This is the floor-frame member of a small three-wheeler that the two rear suspension arms pull on. Its top lies level with the floor frame. Measured from the vehicle's centre plane, 40 mm square side rails butt against its front at 385 mm each side, and posts of the same size stand on it there. Four 30 mm square bearers meet its front at 104 and 318 mm each side. On its rear face, 8 mm lug plates are welded at 288 and 422 mm each side. At full bump each pair of lugs brings a bending couple of 460 N·m, on both sides at once. A brake-hose union hangs under the middle on one 4.8 mm tapping screw. A 2 mm cap is welded over each end. The frame is driven in salt water, and any hollow must be open to a wax nozzle. We need 200 a year.

With both wheels at full bump, the two couples bend the whole middle of the beam equally, so one constant section suits it. I take S235 box tube, 40 × 40 × 2 mm, which also matches the rails and posts and lets their faces meet flush. With its rounded corners and the screw hole in the middle, it sees about 140 MPa against 235 MPa.

It is sawn square at 860 mm. The outer lugs reach 426 mm from the centre, so the ends at 430 mm just carry their whole weld.

A 3.9 mm pilot hole in the middle of the bottom wall takes the union's tapping screw. Near each end, 25 mm in, a 6 mm hole in the same wall lets the wax nozzle in and water out.

The model, in CadQuery:

```python
"""Pivot cross."""

import cadquery as cq

RAIL = 40
RAIL_WALL = 2
DRAIN_D = 6
DRAIN_END = 25
PILOT = 3.9
LENGTH = 860


def box_section(w, h, wall, length):
    corner = 2 * wall
    outer = cq.Workplane("XY").box(length, w, h).edges("|X").fillet(corner)
    inner = cq.Workplane("XY").box(length, w - 2 * wall, h - 2 * wall).edges("|X").fillet(corner - wall)
    return outer.cut(inner)


bottom = cq.Workplane("XY", origin=(0, 0, -RAIL / 2))
pilot = bottom.circle(PILOT / 2).extrude(6)

# A hole in the bottom wall near each end.
drains = (
    bottom.pushPoints([(k * (LENGTH / 2 - DRAIN_END), 0) for k in (-1, 1)])
    .circle(DRAIN_D / 2)
    .extrude(7)
)

result = box_section(RAIL, RAIL, RAIL_WALL, LENGTH).cut(pilot).cut(drains)
```
